This is the air cylinder's body in a robot-carried panel clamp. Distances run rearward from its front face, which seats on a flange.

- Piston 39 mm in diameter and 12 mm long, with a seal and guide band for a 40 mm bore and a 3.8 mm buffer ahead of it; stroke 26.2 mm; 6 bar on either side.
- A 16 mm rod leaves at the front. It needs a pressed-in liner 17 mm outside and 5 mm long, and a rod seal 23 × 6 mm.
- The flange has a 38 mm centring bore and four M6 threads on 42 × 42 mm. Inside that bore, another part's face lies 4.5 mm ahead of the datum and closes the seal's groove.
- The rear is closed by a plug 11 mm long, with a 44.9 × 2.8 mm rim and a 39.9 mm body behind a 34 mm nose 3.2 mm long. A circlip 45 × 2 (DIN 472) holds it.
- Two G1/8 hose fittings, on one side.
- Weld-shop dust. 600 a year.

The length adds up from the stack: 8 mm front wall, 3.8 buffer, 26.2 stroke, 12 piston, 11 plug, 2 circlip and 3 behind it make 66 mm.

Pressure hardly loads the wall: 0.6 × 20 / 7.5 = 1.6 MPa. The ports decide the section. A G1/8 port drilled 9 mm deep would break through the 7.5 mm side wall, so a rib 20 mm wide and 4 mm high runs along that side and leaves 2.5 mm under the drilling. A solid 6061 extrusion brings rib and 55 mm square in one section. It is sawn, milled and anodised.

The 2.5 mm air ducts enter at 9.8 and 51.5 mm, beside the buffer and the plug's nose, so neither end position covers them.

A 4.2 mm pilot centres the body and stops 0.3 mm short of the face ahead. The price of the compact square is a web of only 0.7 mm between the circlip groove and each screw's counterbore.

CAD program (CadQuery, mm):

```python
"""Cylinder housing. The front face is x = 0 and x runs forward; bore, mouth and circlip depths count from the rear face."""

from math import radians, tan
import cadquery as cq

SIDE, CORNER = 55, 4  # side of the square section; its corner chamfers
EDGE, LEAD = 0.3, 0.5  # broken edges; lead-in chamfers
RUN = 0.04  # play of a running fit
CLEAR = {2.5: 2.9, 4: 4.5, 5: 5.5, 6: 6.6, 8: 9}  # clearance holes
CYL_L = 66
RIB_W, RIB_H, RIB_R = 20, 4, 1
BORE, BORE_DEPTH, BORE_LEAD = 40, 58, 1
MOUTH_D, MOUTH_DEPTH = 45, 8
CLIP_GROOVE_D = 47.5
CLIP_GROOVE_W = 2.15
CLIP_AT = 3
PILOT_D, PILOT_L = 38, 4.2  # it ends clear of the face ahead
WIPER_D, WIPER_L, NECK_D = 23, 6, 16.5  # the rod seal is also the wiper; the face ahead closes its groove
LINER_D, LINER_L = 17, 5  # the rod's guide lies behind the wiper, on its clean and greased side
TIE_PITCH, TIE_SINK_D, TIE_SINK = 42, 10.5, 7.5  # four M6 x 70
PORT_D = 9.728
PORT_CORE = 8.8
PORT_THREAD = 7.4
PORT_DEPTH = 9
PORT_X = (-51.5, -7)  # from the front face: opening, closing
DUCT_X, DUCT_D = (-51.5, -9.8), 2.5


def turned(points, origin, way):
    """A turned piece from the (diameter, z) points of half its section, with z along way."""
    piece = (
        cq.Workplane("XZ")
        .polyline([(d / 2, z) for d, z in points])
        .close()
        .revolve(360, (0, 0), (0, 1))
    )
    return piece.val().moved(cq.Plane(origin, normal=way).location)


# square body with its rib
rib = cq.Workplane("YZ").center(-SIDE / 2, 0).rect(2 * RIB_H, RIB_W).extrude(-CYL_L)
housing = (
    cq.Workplane("YZ")
    .rect(SIDE, SIDE)
    .extrude(-CYL_L)
    .edges("|X")
    .chamfer(CORNER)
    .union(rib)
    .edges("|X")
    .filter(lambda e: e.Center().y < -SIDE / 2 + 1 and abs(e.Center().z) < RIB_W)
    .fillet(RIB_R)
    .faces("<X or >X")
    .edges()
    .chamfer(EDGE)
)

pilot = (
    cq.Workplane("YZ")
    .circle((PILOT_D - RUN) / 2)
    .extrude(PILOT_L)
    .faces(">X")
    .edges()
    .chamfer(LEAD)
)
housing = housing.union(pilot)

# mouth, circlip groove and bore
bore = turned(
    [
        (0, 0),
        (MOUTH_D + 2 * EDGE, 0),
        (MOUTH_D, -EDGE),
        (MOUTH_D, -CLIP_AT),
        (CLIP_GROOVE_D, -CLIP_AT),
        (CLIP_GROOVE_D, -CLIP_AT - CLIP_GROOVE_W),
        (MOUTH_D, -CLIP_AT - CLIP_GROOVE_W),
        (MOUTH_D, -MOUTH_DEPTH),
        (BORE + 2 * BORE_LEAD * tan(radians(30)), -MOUTH_DEPTH),  # 30 degree lead-in for the seals
        (BORE, -MOUTH_DEPTH - BORE_LEAD),
        (BORE, -BORE_DEPTH),
        (0, -BORE_DEPTH),
    ],
    (-CYL_L, 0, 0),
    (-1, 0, 0),
)

# wiper, liner and neck, open to the bore
gland = turned(
    [
        (0, 0),
        (WIPER_D + 2 * LEAD, 0),
        (WIPER_D, -LEAD),
        (WIPER_D, -WIPER_L),
        (LINER_D + 2 * EDGE, -WIPER_L),
        (LINER_D, -WIPER_L - EDGE),
        (LINER_D, -WIPER_L - LINER_L - EDGE),
        (NECK_D, -WIPER_L - LINER_L - EDGE),
        (NECK_D, -CYL_L / 2),
        (0, -CYL_L / 2),
    ],
    (PILOT_L, 0, 0),
    (1, 0, 0),
)
housing = housing.cut(bore).cut(gland)

housing = (
    housing.faces("<X")
    .workplane(origin=(-CYL_L, 0, 0))
    .rarray(TIE_PITCH, TIE_PITCH, 2, 2)
    .cboreHole(CLEAR[6], TIE_SINK_D, TIE_SINK)
)

for x in PORT_X:
    port = turned(
        [
            (0, 0),
            (PORT_D + 2 * EDGE, 0),
            (PORT_D, -EDGE),
            (PORT_D, -PORT_THREAD),
            (PORT_CORE, -PORT_THREAD),
            (PORT_CORE, -PORT_DEPTH),
            (0, -PORT_DEPTH),
        ],
        (x, -SIDE / 2 - RIB_H, 0),
        (0, -1, 0),
    )
    housing = housing.cut(port)

ducts = (
    cq.Workplane("XZ", origin=(0, -SIDE / 2, 0))
    .pushPoints([(x, 0) for x in DUCT_X])
    .circle(DUCT_D / 2)
    .extrude(-SIDE / 2)
)
result = housing.cut(ducts)
```
